In a rubber-track tensioner, a coil spring pushes the idler wheel forward through an M10 stud. When the track pulls hard, the idler may give 2 mm and must then stand firm. This part seats the spring, keeps spring and stud in line, and is that firm stop.

Positions run forward from the front face of the fixed anchor plate:
- Anchor: 12 mm thick, behind 0, with a 14.3 mm hole.
- Spring: 25 mm outside, 18 mm inside, 115 mm long when free, 75 mm as fitted.
- Washer on the stud, 30 mm across with a 10.5 mm hole: its rear face stands at 78 mm and moves up to 30 mm forward.
- Stud: its rear tip stands at 16 mm and moves with the washer. It comes 8 mm back while a track is fitted: the nuts that hold the washer are first run at least 6 mm forward along the stud, so that the stop does not hold it at 2 mm.
- Load on the stop: 2,700 N.

Two per machine, 120 a year, in mud.

One turned piece does all three jobs. A 14 mm spigot fills the anchor's hole, and a 26 × 3 mm flange rests on the anchor and seats the spring. A 16 mm tube runs on inside the spring. The free spring is over five times as long as its mean diameter, so without a core it could bow.

The tube ends at 76 mm, 2 mm short of the washer, and that gap is the idler's give. Its end face, 15 mm over a 10.5 mm bore, has 90 mm², so 2,700 N presses with 30 MPa.

The bore runs right through, so the stud has room to come back. It overlaps the tube by 60 mm at rest and still by 30 mm with the idler fully forward. Free-cutting steel is enough at these stresses; it is turned from both ends, drilled and black zinc plated.

The part in FreeCAD (millimetres):

```python
"""Tension sleeve. It seats and guides the spring, guides the stud, and stops the idler when the track pulls hard. The spring's seat is z = 0."""

import FreeCAD as App
import Part
from FreeCAD import Vector

LEAD = 0.5  # lead-in chamfer
TENSION_GAP = 2
ANCHOR = (12, 30)
SLEEVE_D = 16
SLEEVE_SPIGOT = 14
SLEEVE_FLANGE = (26, 3)
TENSION_FITTED = 75


def turned(*points):
    """A piece revolved about z from (diameter, z) points."""
    profile = [Vector(d / 2, 0, z) for d, z in points]
    face = Part.Face(Part.makePolygon(profile + profile[:1]))
    return face.revolve(Vector(0, 0, 0), Vector(0, 0, 1), 360)


(flange, t), end = SLEEVE_FLANGE, TENSION_FITTED - TENSION_GAP
foot = -t - ANCHOR[0]

result = turned((10.5, foot), (SLEEVE_SPIGOT - 2 * LEAD, foot), (SLEEVE_SPIGOT, foot + LEAD), (SLEEVE_SPIGOT, -t), (flange, -t), (flange, 0), (SLEEVE_D, 0), (SLEEVE_D, end - LEAD),
                (SLEEVE_D - 2 * LEAD, end), (10.5, end))
Part.show(result)
```
